- Stop screw that sets one end of a rotary table's swing; two per unit, 6,000 a year.
- Runs in an M8 x 1 thread through a 9.5 mm cover. Datum: the cover's outer face.
- The piston's flat steel nose meets it 9.7 mm inside that face at full swing. It must advance 9.3 mm from there.
- Outside, a sealing washer and lock nut take 5.6 mm. It is set with a hexagon key while air is on.
- Carries a urethane bumper, 4 mm across and 5 long, with a 5.2 mm barb in its last millimetre. The bumper should work over 0.7 mm, and 43 N flattens it that far.
- Resting load: from 35 N, before friction, at the lowest air pressure of 0.1 MPa, up to 354 N at 1.0 MPa. The end position must not depend on the rubber.
- Workshop air, some moisture.

Steel has to set the position and rubber only soften the arrival. The tip is therefore a cup 4.3 deep, which leaves the 5 mm bumper 0.7 proud. Once that is pressed in, the piston rests on the rim. The rim is 5.2 to 6.6 across, or 13 mm², so 354 N gives 27 MPa.

With a 43 N bumper this fails at 0.1 MPa: 35 N presses the bumper in by only 0.57, and the piston stops on the rubber, 0.13 mm or more short of the rim. I therefore ask the bumper's designer for a softer one of the same size, which at most 25 N flattens by the full 0.7. That leaves at least 10 N for friction. The price is a harder arrival: at 25 N the rubber takes up 9 mJ, against 15 at 43 N. Being the same size, the softer bumper fits this cup.

The cup is 4.6 wide, which gives the rubber room to bulge. Its last millimetre opens to 5.2, and the bumper's barb snaps in there.

The screw is 31.5 long. Screwed in by the full 9.3 mm it still stands 12.5 out of the cover, enough for the washer and nut. The 1 mm pitch gives a fine setting.

I use free-cutting 11SMnPb30, since the load is low and the work is turning and threading. A 4 mm hexagon socket, 4 deep, is broached over a drilled start 5 deep. Nickel plating keeps off rust.

The part in CadQuery (millimetres):

```python
"""Adjuster. M8 x 1 stop screw; z = 0 is the rim of its cup, which stops the piston."""

import math
import cadquery as cq

EDGE, LEAD = 0.3, 0.5  # chamfers
DRILL_POINT = 140
ADJUSTER_M = 8
ADJUSTER_L = 31.5
ADJUSTER_CHAMFER = 0.7
SOCKET_AF, SOCKET_H, SOCKET_DRILL = 4, 4, 5  # for an ISO 2936 key
BUMPER_L = 5
BUMPER_PROUD = 0.7  # at most 25 N must flatten the bumper this far, so that the piston reaches the rim at 0.1 MPa
BARB_D = 5.2
BARB_L = 1
CUP_D, CUP_H = 4.6, BUMPER_L - BUMPER_PROUD  # with room for the bumper to bulge, and undercut for its barb


def turned(outline):
    """A solid of revolution about Z, from (diameter, z) corners."""
    points = [(d / 2, z) for d, z in outline]
    return cq.Workplane("XZ").polyline(points).close().revolve(360, (0, 0), (0, 1))


def point_length(d):
    return d / 2 / math.tan(math.radians(DRILL_POINT / 2))


cup = turned([
    (0, 0),
    (CUP_D + 2 * EDGE, 0),
    (CUP_D, EDGE),
    (CUP_D, CUP_H - BARB_L),
    (BARB_D, CUP_H - BARB_L),
    (BARB_D, CUP_H),
    (0, CUP_H),
])

socket_drilling = turned([
    (0, 0),
    (SOCKET_AF + 2 * LEAD, 0),
    (SOCKET_AF, -LEAD),
    (SOCKET_AF, -SOCKET_DRILL),
    (0, -SOCKET_DRILL - point_length(SOCKET_AF)),
]).translate((0, 0, ADJUSTER_L))

socket = (
    cq.Workplane("XY", origin=(0, 0, ADJUSTER_L))
    .polygon(6, SOCKET_AF / math.cos(math.radians(30)))
    .extrude(-SOCKET_H)
)

screw = (
    cq.Workplane("XY")
    .circle(ADJUSTER_M / 2)
    .extrude(ADJUSTER_L)
    .edges("%CIRCLE")
    .chamfer(ADJUSTER_CHAMFER)
    .cut(cup)
    .cut(socket_drilling)
    .cut(socket)
)

result = screw
```
